- A grip at the top rear of a floor-cleaning robot, by which staff push it away once its brakes are released. One at each side.
- Hand force: up to 300 N on one handle, in any direction along the shell.
- Two sockets in a pad under the shell take its feet: 112 mm apart, square to the mounting plane, ending 16 mm below it. The shell is curved: midway it stands about 7 mm above that plane, and one socket begins about 8 mm below it. Both can be bored to suit, up to 16 mm. Each has a 6 mm floor with a 6.6 mm hole, reachable from inside.
- Room for a hand in a work glove.
- Outdoors; wiped with disinfectant.
- 400 a year.

For a hand, a plain round bar is best: no edges, no dirt traps. I bend it from 12 mm stainless 304 rod and polish it, so there is no coating for hands and disinfectant to wear off.

The bar's axis stands 63 mm above the mounting plane. That leaves about 50 mm over the shell's bulge and 100 mm between the legs. A hand in a work glove needs about 50 mm under the bar: with the axis at 40 mm it would have only about 27 mm, some 23 mm too little. The 100 mm between the legs is tight for a large glove; the fit of a gloved hand is to be tested. With 300 N shared by two legs, the worse one sees 150 N × 71 mm / 159 mm³ = 67 MPa at its tapped foot. That is far below what the steel bears, so solid 12 mm rod also survives knocks.

Both bends have an 18 mm radius, one and a half times the rod, which bends cleanly on one tool.

The legs run on to 16 mm below the plane, into their sockets, which carry the sideways load. So high a bar wrenches them harder: 150 N × 71 mm = 10.7 N m at each foot, against 7.2 N m with the axis at 40 mm, and one socket holds its foot over only 8 mm. Whether the pad bears that is to be tested, with 300 N across the bar, before the handle is made. Each foot has an M6 thread, 14 mm deep, for a screw from inside. Nothing shows outside, and the screws hold the feet down.

The model, in FreeCAD:

```python
"""Handle."""

import FreeCAD as App
import Part
from FreeCAD import Vector

HANDLE_SPAN = 112
HANDLE_RISE = 63  # leaves 50 over the shell's bulge for a hand in a work glove
HANDLE_D = 12
HANDLE_R = 18
HANDLE_SUNK = 16
HANDLE_TAP = 14


def holes(shape, d, z0, z1, spots):
    return shape.cut([Part.makeCylinder(d / 2, z1 - z0, Vector(x, y, z0)) for x, y in spots])


HANDLE_FEET = [(-HANDLE_SPAN / 2, 0), (HANDLE_SPAN / 2, 0)]

leg = HANDLE_RISE + HANDLE_SUNK - HANDLE_R
bend_x = -HANDLE_SPAN / 2 + HANDLE_R
bend_z = HANDLE_RISE - HANDLE_R

upright = Part.makeCylinder(HANDLE_D / 2, leg, Vector(-HANDLE_SPAN / 2, 0, -HANDLE_SUNK))
section = Part.Face(Part.Wire(Part.makeCircle(HANDLE_D / 2, Vector(-HANDLE_SPAN / 2, 0, bend_z))))
bend = section.revolve(Vector(bend_x, 0, bend_z), Vector(0, 1, 0), 90)
grip = Part.makeCylinder(HANDLE_D / 2, HANDLE_SPAN - 2 * HANDLE_R, Vector(bend_x, 0, HANDLE_RISE), Vector(1, 0, 0))

handle = grip.multiFuse([
    upright,
    bend,
    upright.mirror(Vector(0, 0, 0), Vector(1, 0, 0)),
    bend.mirror(Vector(0, 0, 0), Vector(1, 0, 0)),
]).removeSplitter()
handle = holes(handle, 6, -HANDLE_SUNK, HANDLE_TAP - HANDLE_SUNK, HANDLE_FEET)

result = handle
Part.show(result)
```
